- Joins a swivelling stem to the front wheel of a 49 kg robotic mower.
- Datum: vertical swivel axis and the ground; x is the distance by which the wheel trails.
- Stem: flat end face 32 mm across, 145 mm above ground, with an M8 thread up its axis.
- Wheel: 140 mm across, 54 mm wide, its centre at x 45, 70 mm high.
- Wheel axle: 61.8 mm long, fixed, with an M6 thread in each end.
- Above 139 mm, frame edges stand 71 mm either side of the swivel axis; the wheel turns full circle under them.
- Loads: 177 N upward; 380 N rearward at the axle when the wheel meets a kerb.
- Wet grass, fertiliser, stones.
- 1,200 a year.

The wheel needs a leg on each side and a flat seat for the stem, which a single folded U gives without a weld to rust. It is cut by laser from 4 mm 304 stainless and folded twice.

Inside it measures 62 mm, so the axle fits between the legs and they close on its ends; the tyre keeps 4 mm a side. The top plate lies right under the stem, with an 8.5 mm hole, and clears the tyre by about 6 mm. Each leg is a strap about 27 mm wide that leans back to the axle and ends in a round eye of 18 mm radius with a 6.6 mm hole.

The kerb decides the thickness. 380 N acts 73 mm below the top plate and the wheel's 177 N acts 45 mm behind the stem; together they twist each half of the plate with 17.9 N m. On a section of 38 x 4 mm that is 94 MPa in shear, against roughly 120 MPa at yield. With 3 mm sheet it would pass that limit.

The model, in build123d:

```python
"""Caster fork."""

import math
from build123d import *

SUB = Mode.SUBTRACT
CASTER_R = 70
TRAIL = 45
FORK_IN = 31
FORK_T = 4
FORK_TOP = 145


def corners(points, inset=0):
    """Start, middle and end of the arc at each corner (x, y, radius) of a polygon, moved inward by inset."""
    spots = [Vector(*p[:2]) for p in points]
    hand = math.copysign(1, sum(a.cross(b).Z for a, b in zip(spots, spots[1:] + spots[:1])))
    arcs = []
    for k, spot in enumerate(spots):
        come, go = (spot - spots[k - 1]).normalized(), (spots[(k + 1) % len(spots)] - spot).normalized()
        turn = math.atan2(come.cross(go).Z, come.dot(go))
        inward = Vector(0, 0, hand).cross(come + go).normalized()
        spot = spot + inward * (inset / math.cos(turn / 2))
        radius = max(points[k][2] - inset * math.copysign(1, hand * turn), 0.5) if len(points[k]) > 2 and points[k][2] else 0
        back = radius * abs(math.tan(turn / 2))
        arcs.append((spot - come * back, spot + (go - come).normalized() * (radius / math.cos(turn / 2) - radius), spot + go * back))
    return arcs


def outline(points, inset=0, height=0):
    """A closed wire round a polygon with rounded corners; height is a number or a function of x."""
    arcs = [[Vector(p.X, p.Y, height(p.X) if callable(height) else height) for p in arc] for arc in corners(points, inset)]
    edges = []
    for arc, after in zip(arcs, arcs[1:] + arcs[:1]):
        if (arc[0] - arc[2]).length > 1e-6:
            edges.append(Edge.make_three_point_arc(*arc))
        edges.append(Edge.make_line(arc[2], after[0]))
    return Wire(edges)


def across(points, half, inset=0):
    """A side view (x, z), drawn out along y to both sides."""
    return Solid.extrude(Plane.XZ.offset(-half) * Face(outline(points, inset)), (0, -2 * half, 0))


def folded(path, thick, y0, y1):
    """Bent sheet: its middle line (x, z) drawn out along y, with an inside radius of one thickness."""
    spots = [Vector(*p) for p in path]
    ways = [(b - a).normalized() for a, b in zip(spots, spots[1:])]
    faces = ([], [])
    for spot, come, go in zip(spots, [ways[0], *ways], [*ways, ways[-1]]):
        left, turn = Vector(0, 0, 1).cross(come + go) / (1 + come.dot(go)), come.cross(go).Z
        for face, side in zip(faces, (1, -1)):
            corner = spot + left * (side * thick / 2)
            face.append((corner.X, corner.Y, 0 if abs(turn) < 1e-6 else thick if turn * side > 0 else 2 * thick))
    return across(faces[0] + faces[1][::-1], (y1 - y0) / 2).translate((0, (y0 + y1) / 2, 0))


def u_path(half, low, top, thick):
    """The middle line of a sheet with both edges folded down."""
    return [(thick / 2 - half, low), (thick / 2 - half, top - thick / 2), (half - thick / 2, top - thick / 2), (half - thick / 2, low)]


FORK_PATH = u_path(FORK_IN + FORK_T, 40, FORK_TOP, FORK_T)


def channel(path, thick, x0, x1):
    return folded(path, thick, -x1, -x0).rotate(Axis.Z, 90)


with BuildPart() as part:
    add(channel(FORK_PATH, FORK_T, -40, 80))
    with BuildSketch(Plane.XZ):
        add(Face(outline([(-20, 150), (-20, 128, 10), (TRAIL - 11, CASTER_R - 8), (TRAIL + 11, CASTER_R + 8), (18, 123, 14), (18, 150)])))
        with Locations((TRAIL, CASTER_R)):
            Circle(18)
            Circle(3.3, mode=SUB)
    extrude(amount=50, both=True, mode=Mode.INTERSECT)
    with Locations((0, 0, FORK_TOP)):
        Cylinder(4.25, 10, mode=SUB)

result = part.part
```
